- Needed: 1,500 a year of the camera-side half of a diving camera's right hand grip. It holds the grip to the keel and houses a remote-control tube.
- Datum: the flat joint with the other half, the sole, and the keel's centre line.
- Keel: a 40 × 13 mm end with round edges, centred at height 14.5, stopping 3.5 mm from the joint. An upright 22.6 mm bore about the tube's axis hollows this end, so that it clears the tube. M5 screws pass 15 mm ahead of and behind the line.
- Tube: 22 mm, upright, its axis in the joint on the line, from the sole to height 148.5. Its beam leaves toward the camera at height 137, 4 mm ahead.
- Two key sleeves of 11.5 mm point at the tube's axis from the rear, 22° toward the camera, at heights 135 and 116.
- The other half's 2.9 mm self-tapping screws arrive at heights 135 and 112, 16 mm ahead.
- A lamp shoe on top, at height 161, has M5 screws 37.5 and 5.5 mm ahead, which grip a 42 × 12 × 5 mm nut plate inside the head.
- 150 N at the hand, 20 N on the shoe; sea water flows through.

The keel's end and the tube compete for the same place, so the inside is built round them. The part is injection moulded in ASA with 3 mm walls, for sun and sea water.

A socket, 40.3 by 13.3 mm at its floor, takes the keel's end. The floor stands 3.5 mm from the joint and has two 5.4 mm screw holes. Two ribs, 1.5 mm thick and 64 mm long, tie the socket to the sole and the handle, so the hand's 150 N does not hang on the socket's wall alone. The rear one does most of this: it stands about 5 mm high on the handle's wall, while the tube's bed leaves under 2 mm of the front one above the socket, and next to nothing above height 44.

The tube lies in a half-round bed of 22.2 mm. Two thin cradles, at heights 40 and 78, steady it higher up. They stop 3 mm short of the joint, so water can run down past them. Two 5 mm drains in the sole and one hole in the head finish the path.

A 9 mm opening lets the beam out. The two 11.6 mm sleeve holes point 22° off the mould's joint, so they are drilled afterwards and need no slides.

The part in CadQuery (millimetres):

```python
"""Right grip inner. The joint is x = 0, the sole z = 22 and the keel's centre line y = -4; +x is toward the camera and -y is ahead. The sender is the remote-control tube."""

from math import radians, tan
import cadquery as cq

KEEL_Y = -4
KEEL_W = 40
KEEL_T = 13
KEEL_HIGH = 36.5
GRIP_WALL = 3  # each grip is two hollow halves
NECK_ROWS = [(22, -26, 13.5, 10.5), (24.5, -31, 18.5, 13.5), (30, -34, 22.5, 15), (37, -32.5, 24, 15.2), (44, -28, 22.5, 15), (51, -23.5, 17, 14.8),
             (58, -20.5, 13, 15), (66, -19, 13.5, 15.2), (75, -18.5, 15, 15.5), (84, -18.5, 17, 15.5), (92, -19, 19, 16), (100, -21.5, 21, 17),
             (108, -18.5, 22, 16), (116, -18.5, 22.5, 16), (124, -23.5, 22.5, 17.5), (132, -29, 22.5, 18.5), (140, -28, 22.5, 18),
             (148, -27.5, 22.5, 18), (156, -28, 21, 18), (164, -29, 17.5, 18), (172, -30, 10, 17)]
CAP_ROWS = [(165.5, -55, 23, 25), (168.5, -58, 24.5, 26.5), (176, -56.5, 15.5, 25), (183, -53, 4, 21.5)]
SOCKET_FLOOR, KEEL_SCREWS = 3.5, (KEEL_Y - 15, KEEL_Y + 15)  # M5, at 0.8 Nm
SOCKET_RIBS, RIB_T, RIB_L = (-11, 5), 1.5, 64  # they tie the right grip's socket to the sole and the neck
DRAIN_D, DRAIN_PITCH, VENT_Y = 5, 12.5, -42  # the grips flood and drain freely, the right one by notches ahead of and behind its sender
CRADLE_GAP = 6  # water runs down between the two halves' cradles for the sender
GRIP_SCREWS, CRADLES = [(-20, 157), (-20, 134)], (62, 100)
SHOE_Y = -25.5
SHOE_PITCH = 16
TUBE_D = 22
TUBE_Z = (22, 168)
EMITTER_HOLE = (9, -8, 158.5)
KEYS_Z = (157, 138)
KEY_ANGLE = 22
KEY_HEAD = (24.5, 28.5)
SLEEVE_D = 11.5
SLEEVE_ENDS = (17, 26.5)
CAP_TOP = CAP_ROWS[-1][0]


def blind(d, depth):
    """A blind hole down from z = 0, with the drill's point."""
    r = d / 2
    profile = [(0, 0), (r, 0), (r, -depth), (0, -depth - 0.6 * r)]
    return cq.Workplane("XZ").polyline(profile).close().revolve(360, (0, 0, 0), (0, 1, 0))


def grip_section(row, inset=0, lean=0, pitch=0):
    """Half an outline on the +x side. A room's outline starts 1 behind the middle plane."""
    z, front, rear, w = row
    front, rear, w, past = front + inset, rear - inset, w - inset + bool(inset), -bool(inset)
    shape = [(0, 0), (0.72, 0.015), (1.08, 0.2), (1.1, 0.85), (1.2, 0.985), (0, 1)]
    points = [(past + a * w, front + b * (rear - front)) for a, b in shape]
    points = [cq.Vector(x, y, z - x * tan(radians(lean)) - y * tan(radians(pitch))) for x, y in points]
    return cq.Wire.assembleEdges([cq.Edge.makeBezier(points), cq.Edge.makeLine(points[-1], points[0])])


def grip_body(inset=0):
    """Half a grip, solid; with an inset, the room inside it."""
    sole, heel, *rows = NECK_ROWS
    low, widest, upper, top = CAP_ROWS
    neck = [grip_section((sole[0] + inset, *sole[1:]), inset / 3, -1.5), grip_section((heel[0] + inset * 0.7, *heel[1:]), inset * 0.8, -1)]
    neck += [grip_section(row, inset) for row in rows]
    cap = [grip_section((low[0] + inset, *low[1:]), inset, -2, 4), grip_section((widest[0] + inset * 0.7, *widest[1:]), inset * 1.3, -1, 3.5),
           grip_section(upper, inset * 1.3, 0, 1.5), grip_section((top[0] - inset, *top[1:]), inset * 0.7, 0.6)]
    return cq.Workplane(obj=cq.Solid.makeLoft(neck)).union(cq.Workplane(obj=cq.Solid.makeLoft(cap)))


def peg(y, z, x0, width, length=None, taper=1, angle=0):
    """A round or oblong body along x that widens from x0 outward."""
    sketch = cq.Workplane("YZ", origin=(x0, y, z))
    sketch = sketch.slot2D(length, width, angle) if length else sketch.circle(width / 2)
    return sketch.extrude(30, taper=-taper)


def rod(d, start, way, length):
    return cq.Workplane(obj=cq.Solid.makeCylinder(d / 2, length, cq.Vector(*start), cq.Vector(*way)))


def grip_features():
    """The half's bosses, its pocket from outside, and what is cut from the middle plane. The screws go in from -x."""
    bosses, cuts = [], []
    for y, z in GRIP_SCREWS:
        bosses += [peg(y, z, -1.5, 6.2)]
        cuts += [cq.Workplane(obj=cq.Solid.makeCone(1.23, 1.11, 11, cq.Vector(-1, y, z), cq.Vector(1, 0, 0)))]
    bosses += [peg(KEEL_Y, KEEL_HIGH, -1.5, KEEL_T + 4.5, KEEL_W + 4.5)]
    bosses += [peg(y, KEEL_HIGH + RIB_L / 4, -1.5, RIB_T, RIB_L, 0.6, 90) for y in SOCKET_RIBS]
    pockets = [peg(KEEL_Y, KEEL_HIGH, SOCKET_FLOOR, KEEL_T + 0.3, KEEL_W + 0.3, 0.6)]
    cuts += [rod(5.4, (-1, y, KEEL_HIGH), (1, 0, 0), SOCKET_FLOOR + 1) for y in KEEL_SCREWS]
    cuts += [rod(5.5, (0, SHOE_Y + y, CAP_TOP - GRIP_WALL - 1), (0, 0, 1), GRIP_WALL + 2) for y in (-SHOE_PITCH, SHOE_PITCH)]
    cuts += [rod(DRAIN_D, (0, VENT_Y, CAP_ROWS[0][0] - 1), (0, 0, 1), GRIP_WALL + 6)]
    for z in CRADLES:
        corners = [(CRADLE_GAP / 2, z - 0.8), (20, z - 1.1), (20, z + 1.1), (CRADLE_GAP / 2, z + 0.8)]
        bosses += [cq.Workplane("XZ").polyline(corners).close().extrude(40, both=True)]
    cuts += [rod(TUBE_D + 0.2, (0, KEEL_Y, TUBE_Z[0] - 1), (0, 0, 1), TUBE_Z[1] - TUBE_Z[0] + 4)]
    d, y, z = EMITTER_HOLE
    cuts += [rod(d, (9, y, z), (1, 0, 0), 11)]  # the beam leaves here, toward the camera
    cuts += [rod(DRAIN_D, (0, KEEL_Y + y, NECK_ROWS[0][0] - 1), (0, 0, 1), GRIP_WALL + 2) for y in (-DRAIN_PITCH, DRAIN_PITCH)]
    return bosses, pockets, cuts


def grip_half():
    bosses, pockets, cuts = grip_features()
    room = grip_body(GRIP_WALL)
    for boss in bosses:
        room = room.cut(boss)
    part = grip_body().cut(room)
    for tool in pockets + cuts:
        part = part.cut(tool)
    return part


result = grip_half()
for z in KEYS_Z:
    key_hole = (
        blind(SLEEVE_D + 0.1, KEY_HEAD[1] - SLEEVE_ENDS[0] + 2)
        .translate((0, 0, KEY_HEAD[1]))
        .rotate((0, 0, 0), (1, 0, 0), -90)
        .rotate((0, 0, 0), (0, 0, 1), -KEY_ANGLE)
        .translate((0, KEEL_Y, z))
    )
    result = result.cut(key_hole)
```
